Hirers of a welding robot bring their own wire feeder, and this part gives it a flat mounting face behind the elbow, on the inner side of a 3 mm thick bracket cheek. The cheek has two 5.5 mm holes for it: taking the lower one as datum, the other is 22 mm to the rear and 39 mm higher, and M5 × 8 screws come through from outside, where there is no room for a spanner on the inner side. Two spare 5.5 mm holes lie 90 and 106 mm in front of the datum, 38 and 22 mm above it. The face should reach at least 80 mm behind the datum and 90 mm above it; the feeder's weight and hole pattern aren't known yet, the air is dusty, and 300 are needed a year.

A flat laser-cut plate is the cheapest face that can be drilled later to suit whichever feeder arrives, so it has no feeder holes of its own. It is listed as DC01, painted, but that is cold-rolled sheet, normally sold only up to 3 mm thick: the 5 mm plate must be ordered in S235JR.

The thickness comes from the screws. An M5 × 8 has 5 mm left after the 3 mm cheek, so a 5 mm plate takes the whole of it in its own thread and the tip ends flush on the feeder's side. A screw may be 0.3 mm overlong, so one that is longer than cheek and plate together is ground to length before it goes in. No nuts are needed where a spanner can't reach.

The plate extends about 90 mm behind the datum screw and 100 mm above it, with rounded corners. Two screws 45 mm apart stop it turning, but they are also its limit: the joint has to be checked once the feeder's weight is known.

The model, in CadQuery:

```python
"""Feeder plate.

X points forward and Y up. The datum hole is at (-146, 158); the face at z = 5 lies against the cheek, and the feeder's face is at z = 0.
"""

import cadquery as cq

# A polygon (x, y, radius), anticlockwise
FEEDER_PLATE = [(-128, 146, 5), (-128, 212, 5), (-218, 262, 8), (-241, 222, 14), (-214, 164, 20), (-170, 140, 10)]
FEEDER_SHEET = 5
FEEDER_SPOTS = [(-168, 197), (-146, 158)]
FEEDER_THREADS = 5  # M5, tapped through

plate = cq.Workplane("XY").polyline([(x, y) for x, y, _ in FEEDER_PLATE]).close().extrude(FEEDER_SHEET)
for x, y, r in FEEDER_PLATE:
    corner = cq.selectors.NearestToPointSelector((x, y, FEEDER_SHEET / 2))
    plate = plate.edges("|Z").edges(corner).fillet(r)

result = (
    plate.faces(">Z")
    .workplane(origin=(0, 0, FEEDER_SHEET))
    .pushPoints(FEEDER_SPOTS)
    .hole(FEEDER_THREADS)
)
```
